Lid of a ceiling-hung picking robot; 400 a year. It carries the controller and keeps room for a later drive. Origin: machine centre, on the base's rim.

Repeated at 120° and 240°:
- Rim corners (301, 41), (301, 331), (153, 331), (−138, 156).
- M5 threads, 11 deep, at (294, 49), (293, 177), (292, 322), (201, −295), (198, −120), (207, 48).
- Mounting pads, 42 across and 24 high, at (298, 219), stay uncovered.

Once:
- Controller, 178 x 415, 4.5 kg. Its front edge is centred at (97.5, −250), 30 up; it rises 3° toward +y. Electronics 134 wide hang below it, from 22 to 392 behind that edge. Six M4 screws: 77.4 to each side, at 70, 215 and 360.
- Later drive: 95 across, 120 high, at (−54, 13), under a cap 101.7 x 10, held from inside by three M3 screws on an 82 circle.
- Gaskets at rim and controller, 1.25 thick when squeezed. Dusty air.

At 400 a year a shell this large is a sand casting, in A356 with 5 mm walls at crown and tower. The sides are 10 to 12 mm thick, to give the rim's gasket its seat. One core forms the inside. The crown is a shallow dome, so dust and water don't pool, and the sides lean 8° to leave the sand.

Each M5 screw sits in a flared scallop. Its floor leaves 5.75 mm under the head, so an M5 x 16 gets 9 mm of thread below the gasket. Larger hollows clear the three pads.

The controller's seat is a sloping plinth, 9 mm thick to take the M4 threads. Its opening of 140 x 391 lets the 134 wide electronics through with 3 mm at each side, and still leaves a closed band for the gasket outside it.

The later drive gets a hollow tower with 2° of draft, 148 above the rim. At its top a 102 recess takes the cap, on a 7 mm ledge drilled for the screws from inside. Only the rim, seats and tower top need milling.

CAD program (build123d, mm):

```python
"""Cover. z = 0 lies 86 below the base's rim."""

import functools
import math
from build123d import *

LEGS = (0, 120, 240)
RIM_Z = 86
POD_FRONT, POD_REAR, POD_OUT = 41, 331, 301
END_DRAFT, POD_DRAFT = 1, 3
SIDE, SIDE_TURN, SIDE_DRAFT = 205, 1, 2  # the wall behind each arm
EDGE_R = 6
LIP_WIDTH = 13
COVER_SCREWS = [(294, 49), (293, 177), (292, 322), (201, -295), (198, -120), (207, 48)]
PAD_AT = (298, 219)
PAD_CLEAR = 26
GASKET_GAP = 1.25
COVER_Z = RIM_Z + GASKET_GAP
COVER_WALL, COVER_DRAFT, DOME_Z, DOME_R = 5, 8, 118, 5000
SCALLOP_Z, SCALLOP_R, SCALLOP_FLARE = 93, 11.5, 30
NOTCH_AT, NOTCH, NOTCH_Z = (292.5, 292), (5, 22), 99.5  # the shallow slot along each pod's edge
TOWER_AT, TOWER_D, TOWER_Z, TOWER_DRAFT, TOWER_BLEND = (-54, 13), 111, 234, 2, 3
CAP_D, CAP_T = 102, 10
CAP_LEDGE_D, CAP_LEDGE_T, CAP_PCD = 66, 7, 82
MODULE_AT, MODULE_SLOPE = (97.5, -250, 116), 3
SINK_W = 178
SINK_L = 415
PLINTH_MARGIN, PLINTH_T, OPENING_W, OPENING_END = 2.5, 9, 140, 12
FIN_PITCH = 17.2
SINK_SCREWS = [(side * 4.5 * FIN_PITCH, y) for side in (-1, 1) for y in (70, 215, 360)]
ON_FLOOR = (Align.CENTER, Align.CENTER, Align.MIN)
sin, cos, tan = (lambda a, f=f: f(math.radians(a)) for f in (math.sin, math.cos, math.tan))


def turned(point, angle):
    return point[0] * cos(angle) - point[1] * sin(angle), point[0] * sin(angle) + point[1] * cos(angle)


def on_legs(points):
    return [turned(p, leg) for leg in LEGS for p in points]


def bolt_circle(d, count, start=0):
    return [turned((d / 2, 0), start + 360 * k / count) for k in range(count)]


def barrel(d, z0, z1, at=((0, 0),), on=Location(), mode=Mode.ADD):
    """A cylinder from z0 to z1 at each point."""
    with Locations(*[on * Pos(x, y, min(z0, z1)) for x, y in at]):
        Cylinder(d / 2, abs(z1 - z0), align=ON_FLOOR, mode=mode)


def bore(d, z0, z1, at=((0, 0),), on=Location()):
    barrel(d, z0, z1, at, on, Mode.SUBTRACT)


def cone(d0, d1, z0, z1, at=((0, 0),), on=Location(), mode=Mode.ADD):
    """A frustum, d0 across at z0 and d1 at z1."""
    (z0, d0), (z1, d1) = sorted([(z0, d0), (z1, d1)])
    with Locations(*[on * Pos(x, y, z0) for x, y in at]):
        Cone(d0 / 2, d1 / 2, z1 - z0, align=ON_FLOOR, mode=mode)


CLEARANCE = {2.5: 2.9, 3: 3.4, 4: 4.5, 5: 5.5, 6: 6.6}


def polygon(points, on=Plane.XY, radius=0):
    with BuildSketch(on) as sketch:
        Polygon(*points, align=None)
        if radius:
            fillet(sketch.vertices(), radius)
    return sketch.sketch


def rounded(size, radius, at=(0, 0), on=Plane.XY):
    with BuildSketch(on) as sketch:
        with Locations(at):
            RectangleRounded(*size, radius)
    return sketch.sketch


def level(z):
    return Plane.XY.offset(z)


LEG = [Rot(0, 0, a) for a in LEGS]
MODULE = Pos(*MODULE_AT) * Rot(MODULE_SLOPE, 0, 0)
CAP_SCREWS = bolt_circle(CAP_PCD, 3, 90)


def plan(z, inset=0, out=POD_OUT, draft=None):
    """The twelve corners of the pinwheel at height z. The walls lean in below the rim, or by draft above it."""
    walls = [(-90, -POD_FRONT, END_DRAFT), (0, out, POD_DRAFT), (90, POD_REAR, END_DRAFT), (120 + SIDE_TURN, SIDE, SIDE_DRAFT)]
    lines = [(leg + a, far - inset - abs(RIM_Z - z) * tan(lean if draft is None else draft)) for leg in LEGS for a, far, lean in walls]
    return [((p * sin(b) - q * sin(a)) / sin(b - a), (q * cos(a) - p * cos(b)) / sin(b - a)) for (a, p), (b, q) in zip(lines, lines[1:] + lines[:1])]


def outline(z, inset=0, draft=None, radius=EDGE_R, out=POD_OUT):
    return polygon(plan(z, inset, out, draft), level(z), radius)


def dome(wall=0):
    """What lies under the shallow crown of the cover, whose radius is DOME_R."""
    half = POD_OUT + POD_REAR / 2
    sag = lambda k: half**2 / (2 * DOME_R) * (1 if k else -1)
    crown = Face.make_bezier_surface([[(i * half, j * half, DOME_Z - wall - sag(i) - sag(j)) for j in (-1, 0, 1)] for i in (-1, 0, 1)])
    return Solid.extrude(crown, (0, 0, -60))


def plinth(inset, top):
    """The sloping seat of the controller, or with an inset the hollow under it."""
    size = (SINK_W + 2 * (PLINTH_MARGIN - inset), SINK_L + 2 * (PLINTH_MARGIN + 3 - inset))
    with BuildPart() as seat:
        extrude(rounded(size, 14 - inset, (MODULE_AT[0], MODULE_AT[1] + SINK_L / 2), level(SCALLOP_Z - 1)), 60, taper=1.5)
        split(bisect_by=Plane(MODULE).offset(top), keep=Keep.BOTTOM)
    return seat.part


def tower(wall, top):
    d = lambda z: TOWER_D - 2 * wall + 2 * (TOWER_Z - z) * tan(TOWER_DRAFT)
    return Solid.make_cone(d(DOME_Z - 12) / 2, d(top) / 2, top - DOME_Z + 12, Plane((*TOWER_AT, DOME_Z - 12)))


@functools.cache
def cover_skin():
    with BuildPart() as skin:
        extrude(outline(COVER_Z, draft=0), DOME_Z + 1 - COVER_Z, taper=COVER_DRAFT)
        add(dome(), mode=Mode.INTERSECT)
        fillet(skin.faces().filter_by(GeomType.BEZIER).edges(), 2.5)
        add(tower(0, TOWER_Z))
        fillet(skin.faces().filter_by(GeomType.BEZIER)[0].inner_wires().edges(), TOWER_BLEND)
        fillet(skin.edges().sort_by(Axis.Z)[-1], TOWER_BLEND)
        flare = 2 * 30 * tan(SCALLOP_FLARE)
        cone(2 * SCALLOP_R, 2 * SCALLOP_R + flare, SCALLOP_Z, SCALLOP_Z + 30, on_legs(COVER_SCREWS), mode=Mode.SUBTRACT)
        cone(2 * PAD_CLEAR - 1, 2 * PAD_CLEAR + 16, RIM_Z - 1, RIM_Z + 30, on_legs([PAD_AT]), mode=Mode.SUBTRACT)
        for leg in LEG:
            extrude(leg * rounded(NOTCH, 1, NOTCH_AT, level(NOTCH_Z)), 5, taper=-5, mode=Mode.SUBTRACT)
        add(plinth(0, -GASKET_GAP))
        # A web fills the slit between tower and plinth
        extrude(rounded((16, 50), 2, (TOWER_AT[0] + TOWER_D / 2 + 2, TOWER_AT[1]), level(DOME_Z - 3)), 11, taper=3)
    return skin.part


@functools.cache
def cover_room():
    with BuildPart() as room:
        extrude(outline(RIM_Z, LIP_WIDTH - 1), DOME_Z - RIM_Z, taper=3)
        add(dome(COVER_WALL), mode=Mode.INTERSECT)
        add(tower(COVER_WALL, TOWER_Z - CAP_T - CAP_LEDGE_T))
        add(plinth(7, -GASKET_GAP - PLINTH_T))
        cone(2 * SCALLOP_R + 8, 2 * SCALLOP_R + 38, RIM_Z - 1, DOME_Z, on_legs(COVER_SCREWS), mode=Mode.SUBTRACT)
        cone(2 * PAD_CLEAR + 18, 2 * PAD_CLEAR + 28, RIM_Z - 1, DOME_Z, on_legs([PAD_AT]), mode=Mode.SUBTRACT)
    return room.part


def opening(on=Plane.XY):
    return rounded((OPENING_W, SINK_L - 2 * OPENING_END), 9, (0, SINK_L / 2), on)


with BuildPart() as cover:
    add(cover_skin())
    add(cover_room(), mode=Mode.SUBTRACT)
    bore(CLEARANCE[5], RIM_Z, SCALLOP_Z, on_legs(COVER_SCREWS))
    # Controller's seat
    extrude(opening(Plane(MODULE)), -GASKET_GAP - PLINTH_T - 4, mode=Mode.SUBTRACT)
    bore(4, 0, -GASKET_GAP - PLINTH_T - 4, SINK_SCREWS, MODULE)
    # Tower
    bore(CAP_D, TOWER_Z - CAP_T, TOWER_Z, [TOWER_AT])
    bore(CAP_LEDGE_D, TOWER_Z - CAP_T - CAP_LEDGE_T, TOWER_Z, [TOWER_AT])
    bore(CLEARANCE[3], TOWER_Z - CAP_T - CAP_LEDGE_T, TOWER_Z, CAP_SCREWS, Pos(*TOWER_AT))

result = cover.part
```
